A padded shell presses on the patient's shin, 108 mm below the knee axis of a leg exoskeleton. This piece carries the shell and lets a hand crank move it 10 mm forward or back from its middle position.

Take the crank's axis, which points forward, as datum. The crank has an M6 stem. Two fixed 8 mm guide pins run parallel to it, 31 mm toward the other leg, one 10 mm above and one 10 mm below; they stick out 38 mm from the front of a fixed arm. Two stops on the stem limit the travel: a 7 mm nut against the arm's front, and the crank's hub, 37 mm ahead of that front. In the middle position the shell's seat is 3 mm ahead of the arm's front. The shell's two M4 screws stand 18 mm apart, one above the other, 104 mm from the crank, and for slim legs the shell must also go 8 or 16 mm further in. The knee's peak torque of 100 N m arrives here as 926 N, fore and aft. Sweat and cleaning fluid are normal. Plan on 120 a year.

The pins slide, so only the crank's thread can hold the 926 N. The pins are left with the moment, at worst 926 × 0.120 = 111 N m, and that sizes the hub.

The hub is 20 mm long, and at full forward travel 17 mm of it is still on the pins. Peak pressure in its bores is then about 145 MPa, which suits 7075 and rules out a printed part. The bores are reamed to 8.1 mm, and hard anodising guards them against wear.

A 10 mm thick ear takes the M6 thread, so one turn of the crank moves the shell 1 mm.

From the hub the bar tapers to an arm 36 mm high, 10 mm thick at its root and 8 mm at its tip. It sees 45 MPa with the shell in its outer holes and about 70 MPa in the innermost; three pairs of M4 threads, 8 mm apart, give those settings. The whole profile is milled from one block, with 9 mm radii at the main bends.

CAD program (CadQuery, mm):

```python
"""Shin bar. Slides on the pins with its hub; the crank's stem runs in its ear. It bears the knee's peak torque with 45 MPa, or about 70 with the shell in its innermost holes.

Drawn in its middle position. x runs forward on the crank's axis, from a point 65 behind the arm's front; y runs toward the other leg.
"""

import cadquery as cq


def grid(a, b, centre=(0, 0)):
    """Holes a by b apart; a pair if one of the two is 0."""
    return sorted({(centre[0] + i * a / 2, centre[1] + j * b / 2) for i in (-1, 1) for j in (-1, 1)})


SLIP_HOLE = {5: 5.1, 6: 6.1, 8: 8.1}
SHIN_ARM_W = 36
SHIN_ARM_REACH = 65
SHIN_Y = 104
SHIN_FRONT = 68
SHIN_RANGE = (-10, 10)
SHIN_PINS = grid(0, 20, (31, 0))
SHIN_PIN_D = 8
SHIN_EAR_T = 10
LOCK_NUT_H = 7
SHIN_EAR_X = SHIN_ARM_REACH + LOCK_NUT_H - SHIN_RANGE[0]
SHIN_SCREWS, SHIN_SETTINGS = grid(0, 18, (SHIN_Y, 0)), [(0, 0), (8, 0), (16, 0)]  # further holes set the shell inward


def repeated(spots, centres):
    return [(a + u, b + v) for u, v in centres for a, b in spots]


def drill(x, spots, d, depth):
    return cq.Workplane("YZ", origin=(x, 0, 0)).pushPoints(spots).circle(d / 2).extrude(depth)


back, ear, face = SHIN_FRONT, SHIN_EAR_X, SHIN_EAR_X + SHIN_EAR_T
plan = [(ear, -8), (face, -8), (face, 12), (face + 4, 22), (face + 4, 48), (back + 10, 72), (back + 8, 128), (back, 128), (back, 54), (ear - 6, 44), (ear - 6, 22), (ear, 12)]

result = (
    cq.Workplane("XY")
    .polyline(plan)
    .close()
    .extrude(SHIN_ARM_W / 2, both=True)
    .edges("|Z")
    .filter(lambda e: 0 < e.Center().y < SHIN_Y)
    .fillet(9)
    .edges("|Z")
    .filter(lambda e: not 0 < e.Center().y < SHIN_Y)
    .fillet(2)
    .cut(drill(back, SHIN_PINS, SLIP_HOLE[SHIN_PIN_D], 40))
    .cut(drill(ear, [(0, 0)], 6, SHIN_EAR_T))
    .cut(drill(back, repeated(SHIN_SCREWS, SHIN_SETTINGS), 4, 10))
)
```
